All liquid of a 20 litre spraying drone passes through this fitting, sized for 24 L/min, from the tank to two pumps. Measured from the crossing of its axes, it has four port faces at 28 mm: tank and filter cap opposite each other, and a pump on either side. Every port has an M32 x 1.5 outside thread and a flat seal of 26 x 31.5 mm. Tank and pumps are drawn on by turnbuckle collars that need a left-hand thread here; the cap screws on right-handed. A tubular strainer, 24.6 mm across, slides through from the cap to the tank and must be removable. The liquid is pesticide, partly with suspended powder, at hardly more than tank pressure. 20,000 a year.

A cross of two similar tubes answers the four ports directly. Glass-filled polypropylene stands up to the chemicals and is stiff enough to hold a thread. It is injection-moulded with a side core for each pump port, and the threads are chased afterwards.

The strainer sets the main bore. It is 25.8 mm at the mouths and narrows by 1° a side to about 24.8 in the middle, so both cores can be drawn and the strainer still has 0.1 mm all round at the tightest place. The pump bores start at 24 mm.

Inside a 32 mm port this leaves 3.1 mm of wall, about 2 mm under the thread. That is enough for a line with only the tank's head on it. The main tube swells slightly between its threaded ends, to 33.2 mm. At 24 L/min the liquid moves at about 1 m/s in the strainer, so little suction is lost.

The part in build123d (millimetres):

```python
"""Sump tee. Z runs from the tank to the filter cap, X to the pumps. All ports are M32 x 1.5, the cap's right-handed and the others left-handed."""

import math
from build123d import *

SIDES = (1, -1)
DRAFT = 1.0
PORT_D = 32
PORT_REACH = 28


def tan(degrees):
    return math.tan(math.radians(degrees))


def cut(*solids):
    add(list(solids), mode=Mode.SUBTRACT)


def arcs(corners, inset=0.0):
    """A polygon of corners (x, y, radius), moved inward by inset: each corner's first, middle and last point, anticlockwise."""
    if sum(a[0] * b[1] - a[1] * b[0] for a, b in zip(corners, [*corners[1:], corners[0]])) < 0:
        corners = corners[::-1]
    points, out = [Vector(c[0], c[1]) for c in corners], []
    for k, p in enumerate(points):
        u, v = (p - points[k - 1]).normalized(), (points[(k + 1) % len(points)] - p).normalized()
        turn, inward = math.atan2(u.cross(v).Z, u.dot(v)), Vector(-u.Y - v.Y, u.X + v.X).normalized()
        p = p + inward * (inset / math.cos(turn / 2))
        r = max(corners[k][2] - inset * math.copysign(1, turn), 0.2) if len(corners[k]) > 2 and corners[k][2] else 0
        reach = r * abs(math.tan(turn / 2))
        out.append((p - u * reach, p + inward * math.copysign(r / math.cos(turn / 2) - r, turn), p + v * reach))
    return out


def outline(corners, z=0.0, inset=0.0):
    ends, edges = arcs(corners, inset), []
    for (a, m, b), (c, _, _) in zip(ends, ends[1:] + ends[:1]):
        edges += [Edge.make_three_point_arc(a, m, b)] if (a - b).length > 1e-6 else []
        edges += [Edge.make_line(b, c)] if (b - c).length > 1e-6 else []
    return Wire(edges).moved(Pos(0, 0, z))


def spun(corners, at=Plane.XY):
    """The outline (radius, height, corner radius) revolved about the plane's normal."""
    return Solid.revolve(Face(outline(corners)).moved(Plane.XZ.location), 360, Axis.Z).moved(at.location)


def peg(x, y, d, z0, z1, draft=0.0, at=Plane.XY):
    """A boss or pin that is d across at z0 and narrows toward z1 by the draft."""
    base, high = Plane((x, y, z0), x_dir=(0.8, 0.6, 0), z_dir=(0, 0, z1 - z0)), abs(z1 - z0)
    solid = Solid.make_cone(d / 2, d / 2 - high * tan(draft), high, base) if draft else Solid.make_cylinder(d / 2, high, base)
    return solid.moved(at.location)


def port_end(tip, root):
    return [(PORT_D / 2 - 0.0105 * abs(tip - root), tip), (PORT_D / 2, root)]


with BuildPart() as tee:
    half = [(0, PORT_REACH), *port_end(PORT_REACH, 19), (16.3, 19)]
    add(spun([*half, (16.6, 0), *((r, -z) for r, z in half[::-1])]))
    add(peg(0, 0, PORT_D, -PORT_REACH, PORT_REACH, at=Plane.YZ))
    cut(*(peg(0, 0, 25.8, side * PORT_REACH, 0, DRAFT) for side in SIDES), *(peg(0, 0, 24, side * PORT_REACH, 0, DRAFT, Plane.YZ) for side in SIDES))

result = tee.part
```
